A fuse carrier hangs in this live bracket, drops 135 degrees when its fuse melts, and is lifted out with a hook stick, but only when open. Taking the middle of the saddle's face as datum, M8 bolts stand 45 mm to each side and the pivot is 42.5 mm out; the carrier's toggle is 39 mm wide, with 14 mm trunnions whose flats, 9 mm apart, point 35 degrees outward from straight up when open, and its two shoulders, 26 mm apart inside and 33 mm outside, then land 28 mm below the pivot and 19 mm inward. Contact fingers 38 mm wide reach 34.5 mm up between the sides, and a silicone shed 40 mm up stands 13.5 mm out from the face and must not be touched; it works in salt fog, takes 150 N from the stick, and 50,000 are made a year.

Hooks, stops and bolt faces all come out of the die if the bracket is one stamping, while a casting would need machining for them. It is 3 mm DC01, zinc plated.

Two cheeks 40 mm apart take the toggle with 0.5 mm a side. Each has a 14.3 mm seat with a throat 10.8 mm wide, set at 35 degrees. The 9 mm flats pass it when the carrier hangs open. Turned away from there, the 14 mm trunnion is captive.

Below the pivot a tab is folded inward from each cheek. The falling shoulders strike it on its edge, with 14 mm of metal behind the blow, where a tab struck on its face would have only 3 mm.

A web ties the cheeks together above the fingers. It starts 17 mm out from the saddle, which leaves 3.5 mm to the shed, and runs on into a notched lip that leads the carrier in. The feet have 9 mm holes, and each cheek has a small embossed rib.

The model, in CadQuery:

```python
"""Hinge bracket. The origin is the middle of the saddle's face; in service +x is up and +z points out from the face."""

from math import cos, radians, sin, tan
import cadquery as cq

M8_HOLE = 9
SADDLE_L = 118
COACH_Y = 45
HINGE_T, HINGE_GAP, PIVOT_Z, WEB_AT, WEB_LEAN, WEB_H, LIP_BEND, LIP_L = 3, 40, 42.5, (41, 17), 9, 42, 20, 26
TRUNNION_D = 14
TRUNNION_FLATS = 9
THROAT_ANGLE = 35
RIB_Z, RIB_L, RIB_W, RIB_H = 15, 9, 4, 1
STOP_AT, STOP_SLOPE, STOP_L = (-28, -19), 40, 14  # tabs of the cheeks that stop the dropping toggle, from the pivot
EAR_GAP = 26


def polar(start, length, angle):
    return start[0] + length * cos(radians(angle)), start[1] + length * sin(radians(angle))


def both_sides(half):
    return [(-p[0], *p[1:]) for p in reversed(half)] + half


def leaning(at, x_dir, normal):
    """A plane on the point (x, z) of the middle section."""
    return cq.Plane(origin=(at[0], 0, at[1]), xDir=x_dir, normal=normal)


def direction(angle):
    x, z = polar((0, 0), 1, angle)
    return x, 0, z


def outline(sketch, points):
    """A closed line through corners (x, y) or (x, y, radius)."""
    corners = [cq.Vector(p[0], p[1]) for p in points]
    for i, corner in enumerate(corners):
        come = (corner - corners[i - 1]).normalized()
        go = (corners[(i + 1) % len(corners)] - corner).normalized()
        radius, half = sum(points[i][2:]), come.getAngle(go) / 2
        cut = radius * tan(half)
        start, end = corner - come * cut, corner + go * cut
        sketch = sketch.lineTo(start.x, start.y) if i else sketch.moveTo(start.x, start.y)
        if radius:
            middle = corner + (go - come).normalized() * (radius / cos(half) - radius)
            sketch = sketch.threePointArc((middle.x, middle.y), (end.x, end.y))
    return sketch.close()


def folded(sketch, points, t):
    """The section of a strip bent to the left: one face runs through the points, and the metal lies t to its left."""
    corners = [cq.Vector(p[0], p[1]) for p in points]
    runs = [(b - a).normalized() for a, b in zip(corners, corners[1:])]
    inner = []
    for (x, y, *radius), come, go in zip(points, runs[:1] + runs, runs + runs[-1:]):
        miter = t / (1 + come.dot(go))
        inner.append((x - (come.y + go.y) * miter, y + (come.x + go.x) * miter, *(r - t for r in radius)))
    return outline(sketch, points + inner[::-1])


def hinge_folds():
    side, bend = HINGE_GAP / 2 + HINGE_T, 2 * HINGE_T
    root = polar(WEB_AT, bend, 180 - WEB_LEAN)
    top = polar(root, WEB_H - 3, 90 - WEB_LEAN)
    throat = [polar((0, PIVOT_Z), TRUNNION_FLATS / 2 + 0.9, THROAT_ANGLE + turn) for turn in (-90, 90)]
    stop_at = (STOP_AT[0], PIVOT_Z + STOP_AT[1])
    stop_plane = leaning(stop_at, (0, 1, 0), direction(-STOP_SLOPE))
    stop_root = polar(stop_at, bend, 90 - STOP_SLOPE)
    lip_plane = leaning(polar(WEB_AT, WEB_H, 90 - WEB_LEAN), (0, 1, 0), direction(LIP_BEND - WEB_LEAN))

    # hooked cheek
    cheek = outline(
        cq.Workplane("XZ", origin=(0, side, 0)),
        [(-15, bend), (19, bend), (19, bend + 5, 3), polar(root, 3, 180 - WEB_LEAN), root, top,
         (*polar(top, 3, 180 - WEB_LEAN), 1.2), (41, 69, 2), (32, 69, 4), (29, 56),
         (*polar(throat[0], 25, THROAT_ANGLE), 3), *throat, (*polar(throat[1], 22, THROAT_ANGLE), 4),
         (4, 66, 8), (-23, 63, 20), (*polar(stop_root, -5, -STOP_SLOPE), 4),
         (*polar(stop_root, STOP_L + HINGE_T, -STOP_SLOPE), 1.5), (-15, bend + 4, 3)],
    ).extrude(HINGE_T)
    pivot = cq.Workplane("XZ", origin=(0, side, PIVOT_Z)).circle(TRUNNION_D / 2 + 0.15).extrude(HINGE_T)

    # the stop takes the blow edgewise; its bend needs a notch at each end
    stop = folded(
        cq.Workplane(stop_plane), [(EAR_GAP / 2 + 0.6, 0), (side, 0, bend), (side, bend + 1)], HINGE_T
    ).extrude(STOP_L)

    # foot
    foot = folded(
        cq.Workplane("YZ", origin=(-15, 0, 0)),
        [(HINGE_GAP / 2, bend + 1), (HINGE_GAP / 2, 0, bend), (SADDLE_L / 2, 0)],
        HINGE_T,
    ).extrude(34)
    coach_hole = cq.Workplane("XY", origin=(0, COACH_Y, 0)).circle(M8_HOLE / 2).extrude(HINGE_T)

    half = cheek.cut(pivot).union(stop).union(foot.cut(coach_hole))

    # web
    web = folded(
        cq.Workplane(leaning(WEB_AT, (0, 1, 0), direction(90 - WEB_LEAN))),
        both_sides([(side, 0, bend), (side, bend + 1)]),
        HINGE_T,
    ).extrude(WEB_H - 3)
    web_bend = folded(
        cq.Workplane(leaning(WEB_AT, direction(-WEB_LEAN), (0, -1, 0))),
        [(0, 0), (0, WEB_H, 10), polar((0, WEB_H), 2, 90 + LIP_BEND)],
        HINGE_T,
    ).extrude(side - bend, both=True)

    # notched lead-in lip, open at its corners to the cheeks
    lip = outline(
        cq.Workplane(lip_plane), both_sides([(side, 2, 1.2), (side, 10, 10), (side + 5, LIP_L, 8)])
    ).extrude(-HINGE_T)
    notch = cq.Workplane(lip_plane).center(0, LIP_L + 2).circle(14).extrude(-HINGE_T)

    return half.mirror("XZ", union=True).union(web).union(web_bend).union(lip.cut(notch))


part = hinge_folds()

# an embossed rib; it ends short of the foot's bend
rib = (
    cq.Workplane("ZX", origin=(0, 0, RIB_Z))
    .placeSketch(
        cq.Sketch().rect(RIB_L + 2 * RIB_H, RIB_W + 2 * RIB_H).vertices().fillet(RIB_W / 3 + RIB_H)
    )
    .extrude(RIB_H, taper=45)
)
for turn in (0, 180):
    outside = rib.translate((0, HINGE_GAP / 2 + HINGE_T, 0)).rotate((0, 0, 0), (0, 0, 1), turn)
    inside = rib.translate((0, HINGE_GAP / 2, 0)).rotate((0, 0, 0), (0, 0, 1), turn)
    part = part.union(outside).cut(inside)

result = part
```
